Four supports hold up the top plate of a vehicle's electrics tier, together with the cabinet and robot arm on it. Heights count from the top of the tier's 4 mm floor. From below, a locating stub 19.9 mm across rises 3 mm through a 20.4 mm hole in the floor. The underside of the 8 mm top plate is at 92 mm, and the plate has a 20.4 mm hole on the same axis; a flat foot lies on the plate, so nothing may stand above it. An M10 screw runs down the axis and clamps the whole stack with about 25 kN. The arm's tilting moment adds about 510 N. The support must locate the plate sideways. Dry indoor use; 400 a year.

Clamping force governs here, and the arm's 510 N hardly counts beside it. I turn the post from 40 mm bar in 6061-T6. The smallest bearing face is the ring at the foot, from 21 to 39 mm across: 25,000 N / 848 mm² = 29 MPa, which aluminium carries easily.

An 11 mm hole lets the M10 screw through. The lower end has a socket 20 mm across and 3.5 mm deep. The stub reaches only 3 mm into it, so the post stands on its face and not on the stub.

On top, a 19.9 mm spigot centres the plate. It is 6 mm long in an 8 mm plate, so it ends 2 mm below the surface and the foot above lies flat. A 1 mm chamfer helps the plate find all four spigots at once.

The length between the faces is 92 mm and must match on all four posts, since differences would twist the plate.

CAD program (CadQuery, mm):

```python
"""Band post."""

import cadquery as cq

BAND_Z = 272
TOP_PLATE_Z = 368
FLOOR_T = 4
FLOOR_TOP = BAND_Z + FLOOR_T
PILLAR_D = 40
TIER = dict(spigot=19.9, socket=20, lap=3)  # the spigot pilots the plate above; the socket fits over the stub from below
THREAD = {10: dict(clear=11)}


def post(length, spigot):
    """A post with a spigot above and a socket below, that the tie screw passes."""
    return (
        cq.Workplane("XY")
        .circle(PILLAR_D / 2)
        .extrude(length)
        .edges("%CIRCLE")
        .chamfer(0.5)
        # spigot
        .faces(">Z")
        .workplane()
        .circle(TIER["spigot"] / 2)
        .extrude(spigot)
        .faces(">Z")
        .edges()
        .chamfer(1)
        # socket
        .faces("<Z")
        .workplane()
        .hole(TIER["socket"], TIER["lap"] + 0.5)
        .faces("<Z")
        .edges(cq.selectors.RadiusNthSelector(0))
        .chamfer(0.5)
        # tie screw bore
        .faces(">Z")
        .workplane()
        .hole(THREAD[10]["clear"])
    )


result = post(TOP_PLATE_Z - FLOOR_TOP, 2 * TIER["lap"])
```
